Under the clear acrylic disc of a scanning robot runs a horizontal stainless steel lead screw, and this part supports its far end. The screw's axis lies 22 mm below the disc's underside. Its 6 mm journal carries a 696 ball bearing (15 mm outside, 5 mm wide) and stands out 1 mm beyond it.

The other end is held lengthwise by thrust bearings 240 mm away, also on the disc, and the room may change by 15 °C. The nut passes no side load, so this end bears only its share of the screw's 125 g, at 150 rpm. A flat carriage passes beneath, with its top 32 mm below the disc's underside. The disc is 10 mm thick and can be drilled from above. Two are needed a year.

The bearing must be free to slide, because acrylic grows more than steel: (70 - 17) × 10⁻⁶ × 240 × 15 = 0.19 mm. So the block has a plain 15 mm bore, 8.5 mm deep, with nothing to clamp the outer ring. It is bored to H7, 0 to 0.018 mm over size, so that the ring, which is never over 15 mm, can slide. The journal's end keeps 1 mm from the bottom of the bore.

Height is tight. The block reaches 9 mm below the screw's axis, which leaves a 1.5 mm wall under the bearing and 1 mm of air above the carriage. A wall that thin round a bearing seat calls for metal, so it is aluminium 6061-T6, milled in two set-ups.

The top is a flat 32 x 11.5 mm that lies against the disc. Two M4 threads, 22 mm apart, hold it from above, and a dowel between them sets the bore on the screw's line. The disc's 4.5 mm screw holes still let the block turn about the dowel by 1.3°, which would bind the bearing, so the M4 screws are tightened only when the bearing is in its bore and has squared the block. Below, the sides run in to a round boss.

CAD program (OpenSCAD, mm):

```openscad
// Tail block, drawn lying down: y points up to the disc, and z runs along the screw toward its thrust bearings.
//
// The origin is on the screw's axis, at the block's closed face.

$fn = 96;

eps = 0.01;
SIDES = [-1, 1];
PITCH = 0.7;  // M4
DRILL_POINT = 0.3;  // height of a 118 degree point, in diameters
lead_in = 0.3;
dowel_d = 3;  // ISO 2338: pressed into the block, a slip fit in the disc
dowel_grip = 6;
dowel_press = dowel_d - 0.02;
drive_rise = 22;
screw_bearing = [6, 15, 5];  // 696
block_w = 32;
block_below = 9;
block_wall = 1.5;
block_bolt_x = 11;
block_t = block_wall + 2 * screw_bearing[2];
tail_bore = 8.5;

// A round hole down from the origin; the profile gives [radius, depth] from the mouth down to the axis.
module sink_profile(profile)
    rotate_extrude()
        polygon([
            [0, eps],
            [profile[0][0], eps],
            for (p = profile) [p[0], -p[1]]
        ]);

// A fitting hole with a lead-in.
module bore(d, depth)
    sink_profile([[d / 2 + lead_in, 0], [d / 2, lead_in], [d / 2, depth], [0, depth]]);

// A blind hole that ends in the drill's point.
module socket(d, depth)
    sink_profile([[d / 2, 0], [d / 2, depth], [0, depth + DRILL_POINT * d]]);

// A blind thread, drilled three pitches deeper.
module tap(m, depth) {
    core = m - PITCH;
    drilled = depth + 3 * PITCH;
    sink_profile([
        [m / 2, 0],
        [m / 2, depth],
        [core / 2, depth],
        [core / 2, drilled],
        [0, drilled + DRILL_POINT * core]
    ]);
}

module dowel_seat()
    socket(dowel_press, dowel_grip + 1.5);

module outline()
    difference() {
        hull() {
            circle(block_below);
            for (s = SIDES, y = [9, drive_rise + 2])
                translate([s * (block_w / 2 - 2), y])
                    circle(2);
        }
        translate([-block_w / 2 - 1, drive_rise])
            square([block_w + 2, 10]);
    }

difference() {
    linear_extrude(block_t)
        outline();

    // the bearing floats in it
    translate([0, 0, block_t])
        bore(screw_bearing[1], tail_bore);

    for (s = SIDES)
        translate([s * block_bolt_x, drive_rise, block_t / 2])
            rotate([-90, 0, 0])
                tap(4, 8.5);

    translate([0, drive_rise, block_t / 2])
        rotate([-90, 0, 0])
            dowel_seat();
}
```
